Design a small moulding for the front of a dark mahogany wardrobe that comes apart in three stacked sections. It goes in two places: at the top of the base, to mask the joint with the cupboard above, and at the foot of the cornice. That is 240 a year.

Both faces behind it are flat, upright and 1,150 wide. At each corner it meets a similar length that runs back along the side at 90 degrees.

On the base there is 38 mm of face below the joint. On the cornice, a line of inlay starts 13 mm above the joint. The moulding must stay on its own side of the joint in both places, because the sections lift apart there and a door swings out 2 mm above the lower one.

It carries no load beyond knocks from hands and cleaning. Heated rooms, 35 to 65% humidity.

One section has to suit both places, so the tighter one decides: 13 mm up to the inlay. I make the moulding 9 high and let it stand out 11. At the cornice that throws a shadow over the joint. On the base the joint lies above the moulding, in the corner where its top meets the cupboard's front, and reads as part of that corner.

It is mahogany, to match the faces behind, with the grain along its length. It is glued flat to the face.

Both front edges are rounded to 4 mm, which leaves a 1 mm flat between them. No sharp edge is left along the front to chip. The points at the mitres are eased with sandpaper once the side lengths are on. The section is the same either way up, so one strip serves at waist and cornice. Round-over cutters reach it from both sides.

The ends are mitred at 45 degrees from the corners of the 1,150 face. The strip is therefore 1,172 long at the front, and the side lengths close against it without showing end grain.

The part in OpenSCAD (millimetres):

```openscad
// Front nosing. The origin is on its back face, at mid-length and mid-height,
// so the joint lies 4.5 mm above it on the base and 4.5 mm below it on the cornice.

$fn = 96;

WIDTH = 1150;

// waist moulding, and the bead under the frieze
NOSING_W = 11;
NOSING_H = 9;
NOSING_R = 4;

length = WIDTH + 2 * NOSING_W;

// Section with y along x and z along y, rounded at the front
module profile() {
    hull() {
        translate([NOSING_R - NOSING_W, -NOSING_H / 2])
            square([NOSING_W - NOSING_R, NOSING_H]);
        for (side = [-1, 1])
            translate([NOSING_R - NOSING_W, side * (NOSING_H / 2 - NOSING_R)])
                circle(r = NOSING_R);
    }
}

module strip() {
    rotate([90, 0, 90])
        linear_extrude(height = length, center = true)
            profile();
}

// Mitred ends, with the carcase's corners at the back
module mitred() {
    linear_extrude(height = 2 * NOSING_H, center = true)
        polygon([
            [-length / 2, -NOSING_W],
            [length / 2, -NOSING_W],
            [WIDTH / 2, 0],
            [-WIDTH / 2, 0]
        ]);
}

intersection() {
    strip();
    mitred();
}
```
